A cam made from 4 mm stainless plate shuts a valve flap by pressing on this roller with up to 212 N, and runs along it at every opening. The roller turns on an acetal bush, 7.9 mm outside, in a fork at the flap's edge. The fork's cheeks are 14.8 mm apart at their closest, and a spring's coils come within 7.16 mm of the bush's axis. The water is drinking water with some grit, and nobody will grease it. Plan for 3,000 a year.

The outside diameter must stay below 14.3 mm to miss the coils. I take 12 mm, which leaves 1.2 mm to them.

The bore is 8 mm, a stock reamer's size, with 0.1 mm of play on the bush. The wall is then 2 mm. The length of 13.5 mm leaves 1.3 mm of side play between the cheeks, so grit is less likely to jam it. It is also far wider than the 4 mm cam, which stays on the roller if either drifts sideways.

It is 304 stainless, turned from 13 mm bar. Bore and rim are cut in one chucking, so that they run true to each other. The edges have 0.3 mm chamfers, and the piece is tumbled and passivated.

The model, in CadQuery:

```python
"""Roller."""

import cadquery as cq

BREAK = 0.3
ROLLER_D, ROLLER_L = 12, 13.5
ROLLER_BORE = 8  # for a bush that keeps the roller free in water

result = (
    cq.Workplane("XY")
    .circle(ROLLER_D / 2)
    .circle(ROLLER_BORE / 2)
    .extrude(ROLLER_L / 2, both=True)
    .edges("%CIRCLE")
    .chamfer(BREAK)
)
```
